Each driven wheel of an indoor robot turns about a fixed axle that also carries the motor's stator; with two wheels a robot, 4,000 are needed a year. Measured outward from the wheel's inboard face, two 12 x 28 x 8 ball bearings occupy 2 to 10 mm and 23 to 31 mm, a wave washer fills the 1 mm before the outer one, and the stator's 15 mm bore runs from 17.5 to 22 mm. Inboard, from 4 to 30 mm, a saddle with a 12 mm slot presses the axle onto a level seat 5 mm below its centre line. The motor's leads, in a 5.5 mm sleeve, must get from about 14 mm inside the closed wheel to the inboard end. The worst loads are 155 N at 17 mm and a motor reaction of 3 N m.

Leads cannot cross a turning hub, so they go through the axle: a 6 mm bore from the inboard end, and a 5.6 mm wide slot from 7 to 17 mm that lets the sleeve out beside the stator.

Bending is worst at the clamp's edge: 155 N x 21 mm = 3.3 N m. The 12 mm section, less bore and flat, sees about 23 MPa, which is little for C45. The material is chosen as much for ground bearing seats, which are 11.98 mm so that the standing inner rings slip on.

A 16 mm collar separates the inner bearing from the stator, which is pressed onto its knurled seat from outboard. That seat ends at 22 mm and backs the wave washer. A plain seat, no larger than the stator's bore, would let the stator turn under the 3 N m, which is 400 N at the bore's 7.5 mm radius, and tear its leads. So the seat has a straight knurl of 60 ridges, 15.2 mm over its crests. They bite 0.1 mm into the bore over a length of 4 mm, which makes 24 mm2 and some 17 MPa, little for the stator's steel.

The flat, 5 mm from the axis and 26 mm long, carries the 3 N m into the seat positively, and still leaves 2 mm of wall over the bore. The axle is turned and knurled in two chuckings, then milled and ground.

The part in CadQuery (millimetres):

```python
"""Axle. z runs outward from the wheel's inboard face, and y points down."""

import math
import cadquery as cq

BEARING_SLIP = 0.02
WAVE_GAP = 1  # wave washers, 1.6 high when free, are fitted in this
LEAD_IN = 0.5
WHEEL_BEARING, BEARING_Z = (12, 28, 8), (2, 23)  # 6001
AXLE_D, AXLE_COLLAR_D, AXLE_END = WHEEL_BEARING[0] - BEARING_SLIP, 16, -30
STATOR_SEAT_D, STATOR_SEAT = 15.2, (17.5, BEARING_Z[1] - WAVE_GAP)  # over the knurl's crests; the stator's bore is 15
KNURL_RIDGES, KNURL_GROOVE = 60, 0.4  # their number; the width of each groove's flanks
AXLE_FLAT = 5  # from the axis
AXLE_BORE, AXLE_BORE_END = 6, 15
AXLE_SLOT = (7, 17, 5.6)  # from, to, width
CLAMP_L = 26

r, collar, seat, c = AXLE_D / 2, AXLE_COLLAR_D / 2, STATOR_SEAT_D / 2, LEAD_IN
inner, (step, outer), end = BEARING_Z[0] + WHEEL_BEARING[2], STATOR_SEAT, BEARING_Z[1] + WHEEL_BEARING[2]
bore, (slot_from, slot_to, slot_w) = AXLE_BORE / 2, AXLE_SLOT

part = (
    cq.Workplane("XZ")
    .polyline([(bore, AXLE_END), (r - c, AXLE_END), (r, AXLE_END + c), (r, inner), (collar, inner), (collar, step),
               (seat, step), (seat, outer - c), (seat - c, outer), (r, outer), (r, end - c), (r - c, end), (0, end),
               (0, AXLE_BORE_END + bore * math.tan(math.radians(20))), (bore, AXLE_BORE_END)])
    .close()
    .revolve(360, (0, 0), (0, 1))
)

knurl = (  # the straight knurl that keeps the stator from turning
    cq.Workplane("XY", origin=(0, 0, step))
    .polarArray(seat, 0, 360, KNURL_RIDGES)
    .polygon(4, KNURL_GROOVE * math.sqrt(2))
    .extrude(outer - step)
)

flat = (  # this flat lies on the seat, and takes the motor's reaction
    cq.Workplane("XY", origin=(0, AXLE_FLAT, AXLE_END))
    .box(AXLE_D, r, CLAMP_L, centered=(True, False, False))
)

slot = (  # the leads leave the bore here
    cq.Workplane("XZ")
    .center(0, (slot_from + slot_to) / 2)
    .slot2D(slot_to - slot_from, slot_w, 90)
    .extrude(-AXLE_COLLAR_D)
)

result = part.cut(knurl).cut(flat).cut(slot)
```
